Behind a transformer's 600 V coils is an earthed sheet-steel cover, only 12 mm away. An insulating barrier is needed on the inside of that cover. Positions are from the middle of the three coils, seen from the front.

- The coils together are 616 mm wide and 290 mm high. Their outer corners are rounded at 48 mm.
- Between the bars that stiffen it, a hand's push may move the cover 5 mm toward them. The clearance we want through air alone is 8 mm.
- A steel ladder, 6 mm thick, clamps the barrier to the cover. Its four M5 screws are at x = -105 and 315, 180 mm above and below the middle. It ends 20 mm beyond them above, below and at the right, and at x = -310 at the left.
- The ladder must keep its 2 mm of free travel before it meets the transformer's clamps, which begin 10 mm from the cover.
- A frame post begins at x = -330.
- Cooling air reaches 55 °C.
- One for each cabinet, 200 a year.

Pushed in by 5 mm, the cover would be 12 - 5 = 7 mm from the coils, which is less than the 8 mm wanted. A solid barrier closes that gap in the insulation. I use GPO-3, a glass-polyester laminate that resists tracking and flame.

The thickness is fixed by the stack behind the clamps: 10 mm, less 6 mm for the ladder and 2 mm of travel, leaves 2 mm.

The sheet is 645 mm wide and 400 mm high. It reaches 55 mm past the coils above and below, and 27 mm at the right, where it also lies under the ladder's last bar. At the left it ends 2 mm past the coils, 20 mm short of the post. The rounded coil corner falls back from the cover there.

The outline is routed, with 5 mm corners. Four 6.6 mm holes give the M5 screws 0.8 mm each way for errors and for the sheet's growth when warm.

The model, in FreeCAD:

```python
"""Rear cover liner. The insulating barrier between the secondary coils and the rear cover."""

import FreeCAD as App
import Part
from FreeCAD import Vector

CLEAR = {3: 3.4, 4: 4.5, 5: 5.5, 6: 6.6, 8: 9, 10: 11, 12: 13.5, 16: 17.5}


def grid(xs, ys):
    return [(x, y) for x in xs for y in ys]


def pair(apart):
    return (-apart / 2, apart / 2)


def row(count, pitch):
    return [(k - (count - 1) / 2) * pitch for k in range(count)]


LINER_T = 2
LINER_W = 620
STIFFENER_BAR = 40
TRANSFORMER = {"limbs": 3, "limb": 100, "window_w": 110, "window_h": 320}  # 75 kVA, 400 / 600 V, 48 / 72 turns, 1.41 T; 1.65 T at 440 V and 47 Hz
SHIELD_R = 5


def stiffener_xs():
    """From the transformer's middle: a rib between each two coils, and one past the last. The rear post stands beside the first."""
    return [x + (TRANSFORMER["limb"] + TRANSFORMER["window_w"]) / 2 for x in limb_xs(TRANSFORMER)]


def stiffener_screws():
    return grid(stiffener_xs()[::2], pair(TRANSFORMER["window_h"] + STIFFENER_BAR))


def liner_outline():
    return (-LINER_W / 2, stiffener_xs()[-1] + STIFFENER_BAR / 2), TRANSFORMER["window_h"] + 2 * STIFFENER_BAR


def limb_xs(c):
    return row(c["limbs"], c["limb"] + c["window_w"])


(x0, x1), height = liner_outline()
liner = Part.makeBox(x1 - x0, height, LINER_T, Vector(x0, -height / 2, 0))
corners = [e for e in liner.Edges if e.BoundBox.ZLength > LINER_T / 2]
liner = liner.makeFillet(SHIELD_R, corners)

# room for the sheet to grow round M5 screws
holes = [Part.makeCylinder(CLEAR[6] / 2, LINER_T, Vector(x, y, 0)) for x, y in stiffener_screws()]
liner = liner.cut(holes)

result = liner
Part.show(result)
```
